Stacked 80 mm long, this sheet forms the iron core of a servo motor's rotor and carries its magnets.

- 240,000 a year.
- Shaft: 20.04 mm seat, bonded. Two keys, 4 mm wide, stand up to 11.5 mm from the axis, both in one line.
- Magnets: four rows along the core, eight in each. A magnet is an arc 11.4 mm wide with an inside radius of 16.72 mm, bonded on and evenly spaced.
- To cancel cogging, each row must be turned 3.75° from the one before. All rows use the same sheet.
- Peak torque 11.3 N m, up to 7,000 rpm.
- The magnets' circle must run true to the shaft, because the air gap is only 0.5 mm.

The awkward demand is four different magnet angles on one line of keys with a single sheet. The answer is four key notches spaced 86.25° apart. Eight magnets repeat every 45°, so a quarter turn changes nothing; the missing 3.75° is the step. Each pack of forty sheets simply goes on by the next notch.

The sheet is M400-50A, 0.5 mm thick. A compound die cuts bore and outline in one stroke, which keeps them concentric for the small air gap.

The outside is 33.4 mm, which leaves 0.02 mm for adhesive under the magnets. Eight ribs, 1.2 mm wide and 0.8 mm high, stand between them and set their spacing while the adhesive cures.

The 20.1 mm bore slides over the seat with room for bonding compound. The notches are 4.05 mm wide and reach 11.8 mm from the axis, clear of the keys' tops. About 4.9 mm of iron remains outside them for the flux.

The model, in FreeCAD:

```python
"""Rotor lamination."""

import math
import FreeCAD as App
import Part
from FreeCAD import Vector

LAM_T = 0.5
SLOTS = 12
KEY_PLAY = 0.05
CORE_SEAT = 20
POLES, CORE_D, CORE_BORE, CORE_RIB = 8, 33.4, 20.1, (1.2, 0.8)
CORE_KEY = (4, 36, 2.5, 1.8)
ROWS, COGGING_PERIOD = 4, 360 / math.lcm(SLOTS, POLES)  # each row of magnets is turned a quarter period on from the last, so that their cogging cancels
SKEWS = [(row - (ROWS - 1) / 2) * COGGING_PERIOD / ROWS for row in range(ROWS)]


def rounded_block(start, length, width, turn):
    """A block with rounded upright edges, from radius start outward, turned about the origin."""
    block = Part.makeBox(length, width, LAM_T, Vector(start, -width / 2, 0))
    block = block.makeFillet(0.3, [e for e in block.Edges if e.BoundBox.ZLength > LAM_T / 2])
    return block.rotated(Vector(0, 0, 0), Vector(0, 0, 1), turn)


CORE_NOTCHES = [360 / ROWS * row - skew for row, skew in enumerate(SKEWS)]  # each row's pack of laminations is keyed by another notch

lamination = Part.makeCylinder(CORE_D / 2, LAM_T)
lamination.rotate(Vector(0, 0, 0), Vector(0, 0, 1), 180 / POLES)  # the seam lies under a rib
ribs = [  # ribs that space the magnets
    rounded_block(CORE_D / 2 - CORE_RIB[1], 2 * CORE_RIB[1], CORE_RIB[0], (i + 0.5) * 360 / POLES)
    for i in range(POLES)
]
lamination = lamination.multiFuse(ribs)
lamination = lamination.cut(Part.makeCylinder(CORE_BORE / 2, LAM_T))
for turn in CORE_NOTCHES:
    lamination = lamination.cut(
        rounded_block(CORE_SEAT / 2 + CORE_KEY[3] - CORE_KEY[0], CORE_KEY[0], CORE_KEY[0] + KEY_PLAY, turn)
    )

result = lamination.removeSplitter()
Part.show(result)
```
